Between a small servo's horn and a sliding release pin on a drone, a link turns 60° of swing into 12 mm of travel. Its two pivots are 17 mm apart. Each is a steel bush, 3.42 mm across, that leaves 2.3 mm between the face it stands on and its own 5.4 mm head. Both faces lie in one plane. In use the link swings about 5° to one side and back and carries up to 39 N, in pull and push. It must work without slack or grease after months of storage and in light rain. The yearly need is 25.

The load is small: across a 4.5 × 2 mm web, 39 N is under 5 MPa. Wear in the eyes and free movement decide the design.

I mill the link from 6061-T6 and hard anodise it, so that the eyes run dry on the steel bushes. Both eyes are 3.5 mm and reamed in one set-up, which holds the 17 mm between them. At 2 mm thick the link has 0.3 mm of float under the bush heads, so tightening the screws cannot pinch it.

Each eye has a 2 mm wall, which makes the ends 7.5 mm across, wider than the bush heads that keep the link on. The web narrows between them, with 4 mm fillets.

The model, in OpenSCAD:

```openscad
// Release link.

$fn = 96;

PLATE_T = 2;
RELEASE_LINK_L = 17;
RELEASE_EYE = 3.5;
NECK_R = 4;

module at_eyes() {
    for (x = [0, RELEASE_LINK_L])
        translate([x, 0]) children();
}

module outline() {
    // round the inner corners where the bar meets the eyes
    offset(r = -NECK_R) offset(delta = NECK_R)
        union() {
            at_eyes() circle(r = RELEASE_EYE / 2 + 2);
            translate([RELEASE_LINK_L / 2, 0])
                square([RELEASE_LINK_L, RELEASE_EYE + 1], center = true);
        }
}

linear_extrude(height = PLATE_T)
    difference() {
        outline();
        at_eyes() circle(r = RELEASE_EYE / 2);
    }
```
